Needed: 2,000 a year of a small ear. Two of them hold the pivot pin of one grapple tine. Datum: the pin's axis, x outward from the grapple's centre, y up.

- Pin: 3.46 mm, square to the ear.
- It joins two level plates, each 1.52 mm thick. One has its top face at y = -6.48 and ends at x = -2.5. The other has its underside at y = +6.8 and ends at x = -2.
- A centre tube lies inboard of x = -16.
- The tine turns 60 degrees beside the ear. Its shell edge sweeps past 8 mm from the pin's axis on the outboard side.
- Load at the pin: up to 105 N in the ear's plane, with 10 N sideways.
- The two holes of a pair must line up after assembly.
- Wet grit, with knocks.

The ear is a bracket between two plates with a hole hung outboard. Laser-cut 304 sheet, 1.52 mm thick, does this with no tooling.

A 3.4 mm wide tab passes through each plate and ends flush with its far side. The edges beside the tabs are shoulders, so the ears also set the distance between the plates. The two plates take the overhung load as a push and a pull.

Round the finished 3.5 mm hole the radius is 5.6 mm. That leaves 3.85 mm of wall and still clears the sweeping shell by 2.4 mm. Across the hole the stress is 105 / (2 x 3.85 x 1.52) = 9 MPa. A 2.5 mm radius eases the corner under the upper plate. Welding would shift a finished hole, so each pair is reamed in line on the tower. A hole cut at 3.5 mm would leave the reamer nothing to cut, and a pair shifted by more than the pin's 0.04 mm of play would stay out of line. The hole in the blank is therefore 3 mm. That leaves 0.25 mm a side, and after welding each pair is drilled to 3.4 mm and reamed to 3.5 mm through a guide.

The model, in build123d:

```python
"""Pivot ear. About the tine's pivot."""

from math import acos, atan2, cos, degrees, hypot, radians, sin
from build123d import *

RIB = 1.52
PIVOT_R, PIVOT_Z = 24, 67.5
TINE_PIN = 3.5
REAMING = 0.5  # the blank's hole is so much smaller; each pair is drilled and reamed in line after welding
BOTTOM_Z = 59.5
LOWER_Z = 74.3
STAR_R = 21.5
EAR_ROOT, EAR_TOP, EAR_R, EAR_BLEND = 10, 21.8, 5.6, 2.5
EAR_TAB_AT, EAR_TAB = 13.3, 3.4


def polar(centre, radius, angle):
    return (centre[0] + radius * cos(radians(angle)), centre[1] + radius * sin(radians(angle)))


def heading(a, b):
    return degrees(atan2(b[1] - a[1], b[0] - a[0]))


def nearest(sketch, *points):
    return [sketch.vertices().sort_by_distance(Vector(*p))[0] for p in points]


def tangent_point(point, centre, radius, side):
    """Where a line from the point touches the circle."""
    far = hypot(point[0] - centre[0], point[1] - centre[1])
    return polar(centre, radius, heading(centre, point) + side * degrees(acos(radius / far)))


root, top, foot = EAR_ROOT - PIVOT_R, LOWER_Z - PIVOT_Z, BOTTOM_Z + RIB - PIVOT_Z
shoulder, waist, toe = (EAR_TOP - PIVOT_R, top), polar((0, 0), EAR_R, 92), (STAR_R - 1 - PIVOT_R, foot)
under = tangent_point(toe, (0, 0), EAR_R, 1)
with BuildPart() as ear:
    with BuildSketch() as outline:
        with BuildLine():
            Polyline(under, toe, (root, foot), (root, top), shoulder, waist)
            ThreePointArc(waist, (EAR_R, 0), under)
        make_face()
        fillet(nearest(outline, waist), EAR_BLEND)
        with Locations((EAR_TAB_AT - PIVOT_R, (top + foot) / 2)):
            Rectangle(EAR_TAB, top - foot + 2 * RIB)
        Circle((TINE_PIN - REAMING) / 2, mode=Mode.SUBTRACT)
    extrude(amount=RIB)

result = ear.part
```
